A water pipe in a fire monitor, from the riser to the tilt joint. It also carries the nozzle.

- Both neighbours are aluminium pipe ends, 96 mm outside, to be joined for good. The waterway before it is 82 mm.
- Datum: the entry's centre. X points to the tilt axis, Y along that axis. Water enters 62.2° from X towards -Y, and leaves along +Y at X 223.6, Y -70.6. X slopes 46° down, and Z 44° down.
- 60 L/s at 12 bar.
- The jet pushes with 2.9 kN, square to Y, at a point 141 mm beyond the exit.
- A gauge socket, 24.8 mm across, sits on the outer side 58 mm from the entry, 8° out of the plane towards -Z and tipped 24° back to the entry. An equal socket on the underside lets water out.
- 150 a year.

One straight and one bend join the two ends: 126 mm straight, then 152° at a radius of 87.5 mm. So tight a bend in 96 mm pipe would thin and wrinkle its wall on a tube bender, and 150 a year pay for a pattern. So it is sand-cast in A356, which welds to both neighbours.

The pipe's centre line lies in one plane. The mould parts there, and the round section needs no added draft. One core, held at both open ends, forms the 82 mm bore.

The wall is 7 mm. Pressure gives 7 MPa in the straight and 11 MPa on the inside of the bend. The bend's far side lies 228 mm from the jet, so 2.9 kN make 660 N m there, or 16 MPa in a straight pipe. So tight a bend flattens under it, which makes about four times that at its flanks: 65 MPa, or some 70 with the pressure. Sand-cast A356 yields at about 165 MPa in temper T6, but at only about 85 as cast, so the castings must be heat-treated to T6 before they are welded. The welds' heat softens the metal beside them to about 85 again. The most it bears there is at the drain's socket: 164 mm from the jet, the same sum gives 46 MPa, or some 55 with the pressure.

Each end has a 2.5 mm root face and a 30° bevel for a full weld. Two 25 mm holes are drilled for the sockets. The drain's is 137° round the bend, 15° short of the exit, and leans 45° out of the plane, because the sloping pipe's underside is there. The bore's floor is lowest at the exit: a hole at 104°, where the floor is 27 mm higher, would leave about 25 mm of water, which can freeze. Here 4 mm stays, and the 19 mm between the hole and the exit keep the two welds apart.

CAD program (build123d, mm):

```python
"""Loop."""

from math import acos, atan, cos, degrees, radians, sin, tan
from build123d import *

CAST_WALL = 7
ROOT_FACE, WELD_BEVEL = 2.5, 30  # each girth weld's groove
GEAR_H = 65
GEAR_NECK = 11
PAN_Z = 595  # GEAR_H and GEAR_NECK reach from here up to the riser elbow; this and the TILT values are in the monitor's frame, Z up the riser's axis
PIPE_D, RISER_R, LOOP_SWING = 96, 56, 20
TILT_X = -180
TILT_Z = 562
TILT_Y = -65
OUTLET_R, OUTLET_D = 46, 80
GAUGE_S, GAUGE_LEAN, GAUGE_TIP, DRAIN_ANGLE, DRAIN_LEAN = 58, 8, 24, 15, 45  # DRAIN_ANGLE: short of the exit, where the bore's floor is lowest
BOSS_D = 25


def polar(at, r, angle):
    return at[0] + r * cos(radians(angle)), at[1] + r * sin(radians(angle))


ELBOW_Z = PAN_Z + GEAR_H + GEAR_NECK
ELBOW_WAY = Vector(-sin(radians(LOOP_SWING)), -cos(radians(LOOP_SWING)), 0)
ELBOW_PLANE = Plane((0, 0, ELBOW_Z), ELBOW_WAY, ELBOW_WAY.cross(Vector(0, 0, 1)))  # X out along the bend, Y up


def elbow_end(dip):
    return ELBOW_PLANE.from_local_coords(Vector(*polar((RISER_R, 0), RISER_R, 90 - dip)))


ELBOW_DIP = 0  # the riser elbow turns so far past level that the loop lies in one plane with the tilt axis
for _ in range(20):
    ELBOW_DIP = degrees(atan(sin(radians(LOOP_SWING)) * (elbow_end(ELBOW_DIP).Z - TILT_Z) / (elbow_end(ELBOW_DIP).X - TILT_X)))
LOOP_START = elbow_end(ELBOW_DIP)
LOOP_DOWN = Vector(TILT_X - LOOP_START.X, 0, TILT_Z - LOOP_START.Z)
LOOP_ENTRY = degrees(acos(cos(radians(LOOP_SWING)) * cos(radians(ELBOW_DIP))))
LOOP_END_Y = TILT_Y - GEAR_H - GEAR_NECK - LOOP_START.Y


def loop_path():
    """Straight, then one bend round to the tilt axis: the bend's radius and the straight's length close the gap."""
    s, c = sin(radians(LOOP_ENTRY)), cos(radians(LOOP_ENTRY))
    r = (LOOP_DOWN.length * c + LOOP_END_Y * s) / (1 + c)
    return (r * s - LOOP_END_Y) / c, r


LOOP_STRAIGHT, LOOP_R = loop_path()
LOOP_CENTRE = (LOOP_DOWN.length - LOOP_R, LOOP_END_Y)
PIPES = {  # outside diameter, heading at the origin, and legs: a straight's length, or a bend's (radius, angle)
    "riser": (PIPE_D, 90, [(RISER_R, -90 - ELBOW_DIP)]),
    "loop": (PIPE_D, LOOP_ENTRY - 90, [LOOP_STRAIGHT, (LOOP_R, 180 - LOOP_ENTRY)]),
    "outlet": (OUTLET_D, 90, [(OUTLET_R, -90)]),
}


def pipe_form(name, wall=0, past=0):
    """A pipe that lies in the XY plane; with a wall, its bore, which runs past both ends."""
    d, heading, legs = PIPES[name]
    at = polar((0, 0), -past, heading)
    with BuildPart() as form:
        for leg in [past] * bool(past) + legs + [past] * bool(past):
            with BuildSketch(Plane(at, polar((0, 0), 1, heading + 90), polar((0, 0), 1, heading))):
                Circle(d / 2 - wall)
            if isinstance(leg, tuple):
                way = 1 if leg[1] > 0 else -1
                centre = polar(at, leg[0], heading + 90 * way)
                revolve(axis=Axis(centre, (0, 0, way)), revolution_arc=abs(leg[1]))
                heading += leg[1]
                at = polar(centre, leg[0], heading - 90 * way)
            else:
                extrude(amount=leg)
                at = polar(at, leg, heading)
    return form.part


def pipe_ends(name):
    """Both ends of a pipe, with Z pointing out of it."""
    ends = pipe_form(name).faces().filter_by(GeomType.PLANE)
    return [Plane(end.center(), (0, 0, 1), end.normal_at()) for end in ends]


def bevelled(body, ends, d):
    """Gives each open end of a cast pipe its root face, coned for the draft, and its half of the weld's groove."""
    r, out = d / 2 - CAST_WALL, d / 2 + 0.8
    corners = [(r, 0), (r + ROOT_FACE, -0.2), (out, -0.2 - (out - r - ROOT_FACE) * tan(radians(WELD_BEVEL))), (out, 1), (r, 1)]
    bevel = revolve(Face(Wire.make_polygon([(x, 0, z) for x, z in corners])), Axis.Z, mode=Mode.PRIVATE)
    return body - [end * bevel for end in ends]


def pipe_body(name):
    return bevelled(pipe_form(name), pipe_ends(name), PIPES[name][0])


def pipe(name):
    body = pipe_body(name)
    with BuildPart() as piece:
        add(body)
        add(pipe_form(name, CAST_WALL, 2), mode=Mode.SUBTRACT)
    return piece.part


def on_loop(at, outward, lean=0):
    """A place on the loop's surface, Z out of it: over its centre line at at, turned out of its plane by lean."""
    way = Vector(*polar((0, 0), cos(radians(lean)), outward), sin(radians(lean)))
    return Plane(Vector(*at) + way * (PIPE_D / 2), polar((0, 0), 1, outward + 90), way)


GAUGE_SEAT = on_loop(polar((0, 0), GAUGE_S, LOOP_ENTRY - 90), LOOP_ENTRY - 180, -GAUGE_LEAN)
GAUGE_SEAT = Plane(GAUGE_SEAT.location * Rot(0, -GAUGE_TIP, 0))
DRAIN_SEAT = on_loop(polar(LOOP_CENTRE, LOOP_R, -DRAIN_ANGLE), -DRAIN_ANGLE, DRAIN_LEAN)

with BuildPart() as loop:
    add(pipe("loop"))
    with Locations(GAUGE_SEAT, DRAIN_SEAT):
        Cylinder(BOSS_D / 2, 44, mode=Mode.SUBTRACT)

result = loop.part
```
